- A push key for a child's toy handset; three in each, 300,000 a year.
- Datum: the centre of the rubber dome under the key, with heights from the handset's seam.
- Panel: underside at 6.6, top at 8.2. Its opening clears by 0.2 all round a triangle with corners at (-7,-3), (7,-3) and (0,5.4), rounded 1.1.
- Dome: a round post 3.4 to 3.6 across that pushes up to height 7.0 when free. It gives 0.8 of travel at about 1.5 N.
- Rubber mat round the dome: top at 2.65.
- The key goes in from behind the panel. It must not come out through the front under a 67 N pull.

Retention comes first, because a loose key is a small part that can be swallowed. A flange 0.9 thick stands 0.7 beyond the key's outline and so overlaps the panel by 0.5. The outline is about 31 round, so 67 N shears the flange's root at 67 / (31 x 0.9) = 2.4 MPa, which ABS carries easily.

The top is at 9.6, 1.4 above the panel. Fully pressed it still stands 0.6 proud, so a finger never pushes against the panel's edge. The top edge is rounded 0.5.

A round recess, 3.9 at its mouth, rises to 6.9. It centres the key on the dome, and the dome's extra 0.1 keeps the key pressed up without rattle. The key is moulded, with its gate on the hidden flange.

CAD program (FreeCAD, mm):

```python
"""Corner key."""

import math
import FreeCAD as App
import Part
from FreeCAD import Vector


def tan(degrees):
    return math.tan(math.radians(degrees))


KEY_PLAN = [(7, -3, 1.1), (0, 5.4, 1.1), (-7, -3, 1.1)]  # about the dome under it
PANEL_Z = 6.6
KEY_TOP = 9.6
KEY_FLANGE = 0.9
DOME_TOP = 6.9


def closed(faces):
    """The solid that these faces enclose."""
    shell = Part.makeCompound(faces)
    shell.sewShape()
    solid = Part.makeSolid(shell.Shells[0])
    if solid.Volume < 0:
        solid.reverse()
    return solid


def outline(corners, inset=0.0, z=0.0):
    """A closed outline through convex, anticlockwise corners (x, y, radius), moved inward by inset."""
    points = [Vector(c[0], c[1], z) for c in corners]
    ways = [(q - p).normalize() for p, q in zip(points, points[1:] + points[:1])]
    inward = [Vector(-w.y, w.x, 0) for w in ways]
    points = [p + (inward[k - 1] + inward[k]) * (inset / (1 + inward[k - 1].dot(inward[k]))) for k, p in enumerate(points)]
    bends = []
    for k, (p, corner) in enumerate(zip(points, corners)):
        turn = ways[k - 1].getAngle(ways[k])
        radius = corner[2] - inset
        leg = radius * math.tan(turn / 2)
        middle = p + (ways[k] - ways[k - 1]).normalize() * (radius / math.cos(turn / 2) - radius)
        bends.append((p - ways[k - 1] * leg, middle, p + ways[k] * leg))
    edges = []
    for bend, following in zip(bends, bends[1:] + bends[:1]):
        edges.append(Part.Arc(*bend).toShape())
        edges.append(Part.makeLine(bend[2], following[0]))
    return Part.Wire(edges)


def pad(corners, base, top, edge, draft=1.5):
    """An outline raised from base to top with draft. edge: (height, width) of the rounding at its top."""
    high, wide = edge

    def level(h, more):
        return outline(corners, h * tan(draft) + more, base + h)

    straight = top - base - high
    wires = [level(0, 0), level(straight, 0)]
    faces = Part.makeLoft(wires, False, True).Faces
    turns = [math.radians(t) for t in (0, 21, 42, 63, 84)]
    crown = [level(straight + high * math.sin(t) / math.sin(turns[-1]), wide * (1 - math.cos(t))) for t in turns]
    faces += Part.makeLoft(crown, False, False, False, 8).Faces
    return closed([*faces, Part.Face(wires[0]), Part.Face(crown[-1])])


def prism(corners, base, top, inset=0.0):
    """An outline carried straight from base to top."""
    return Part.Face(outline(corners, inset, base)).extrude(Vector(0, 0, top - base))


def post(place, d, base, top, draft=0.5):
    """A round boss, peg or hole: d across at base, and drawn in by its draft toward top."""
    length = top - base
    return Part.makeCone(d / 2, d / 2 - length * tan(draft), length, Vector(*place, base))


cap = prism(KEY_PLAN, PANEL_Z - KEY_FLANGE, PANEL_Z, -0.7)
cap = cap.fuse(pad(KEY_PLAN, PANEL_Z, KEY_TOP, (0.5, 0.5), draft=1)).removeSplitter()
cap = cap.cut(post((0, 0), 3.9, PANEL_Z - KEY_FLANGE, DOME_TOP, 3))

result = cap
Part.show(result)
```
